A floor robot looks down for stairs through three small windows. Each needs a part that shuts out dust and water, lets infrared through and holds the sensor.

Heights are from the floor, in mm. The chassis has an opening of 25 × 7.5 with slightly tapered walls, whose lower rim is at 13.5. At 19 it widens to a seat of 27.9 × 7.9, open above. The part goes in from above.

The sensor is a 21 × 5 × 1 board with an opaque hood of 19 × 5 × 4.3 under it. Emitter and receiver look straight down, 4 to each side of the middle, and the hood should end right on the window so that no light strays between them. Nothing may stand below the chassis rim, which rides over door sills. We need 1.5 million a year.

Clear polycarbonate passes the infrared and withstands knocks from sills, and at this volume it is moulded.

The body is 24.8 × 7.3, which leaves 0.2 in the opening, and tapers with it. It ends flush at 13.5. A flange 27.4 long and 1.2 thick rests on the seat at both ends, so a push from below meets the glue and a push from above meets the chassis. Along the sides there is no flange, because the seat is hardly wider than the opening.

A pocket of 19.3 × 5.3 takes the hood and is as deep as the hood is tall, 4.3. The hood's tunnels therefore end on the pane, which is 1.2 thick. A wider recess of 21.3 × 5.3 in the flange holds the board. The side walls are 1 thick and the ends about 2.7. All pockets open upward, so a plain two-part mould makes it, gated on the flange, away from the light.

CAD program (build123d, mm):

```python
"""Cliff lens."""

import math
from build123d import *

DRAFT = 0.7
CLIFF_Z = 13.5
CLIFF_SEAT = 19
LENS = (25, 7.5)
SENSOR_BOARD = (21, 5, 1)
SENSOR_HOOD = (19, 5, 4.3)


def polygon(points, r=0):
    """An outline through (x, y) or (x, y, corner radius)."""
    face = Face(Wire.make_polygon([p[:2] for p in points]))
    radii = {p[:2]: p[2] if len(p) > 2 else r for p in points}
    for radius in sorted(set(radii.values()) - {0}):
        corners = [v for v in face.vertices() if any(size == radius and math.dist(at, (v.X, v.Y)) < 1e-5 for at, size in radii.items())]
        face = face.fillet_2d(radius, corners)
    return face if face.normal_at().Z > 0 else -face


def rect(x0, x1, y0, y1, r=0):
    return polygon([(x0, y0), (x1, y0), (x1, y1), (x0, y1)], r)


def centred(width, length, r=0, x=0, y=0):
    return rect(x - width / 2, x + width / 2, y - length / 2, y + length / 2, r)


def prism(outline, z0, z1, draft=DRAFT, plane=Plane.XY):
    """The outline at z0, drawn to z1; it narrows on the way by the draft."""
    way = Vector(0, 0, math.copysign(1, z1 - z0))
    solid = Solid.extrude(outline.moved(Location((0, 0, z0))), way * abs(z1 - z0))
    if draft:
        walls = [face for face in solid.faces() if abs(face.normal_at().Z) < 0.5]
        solid = solid.draft(walls, Plane((0, 0, z0), z_dir=way), draft)
    return solid.moved(plane.location)


def pad(outline, z0, z1, draft=DRAFT, plane=Plane.XY):
    add(prism(outline, z0, z1, draft, plane))


def pocket(outline, z0, z1, draft=DRAFT, plane=Plane.XY):
    add(prism(outline, z0, z1, draft, plane), mode=Mode.SUBTRACT)


with BuildPart() as lens:
    pad(centred(LENS[0] - 0.2, LENS[1] - 0.2, 2), CLIFF_SEAT, CLIFF_Z)
    pad(centred(LENS[0] + 2.4, LENS[1] - 0.2, 2), CLIFF_SEAT, CLIFF_SEAT + 1.2, 0)
    pocket(centred(SENSOR_BOARD[0] + 0.3, SENSOR_BOARD[1] + 0.3, 0.6), CLIFF_SEAT + 2, CLIFF_SEAT, 0)
    pocket(centred(SENSOR_HOOD[0] + 0.3, SENSOR_HOOD[1] + 0.3, 0.6), CLIFF_SEAT, CLIFF_SEAT - SENSOR_HOOD[2])

result = lens.part
```
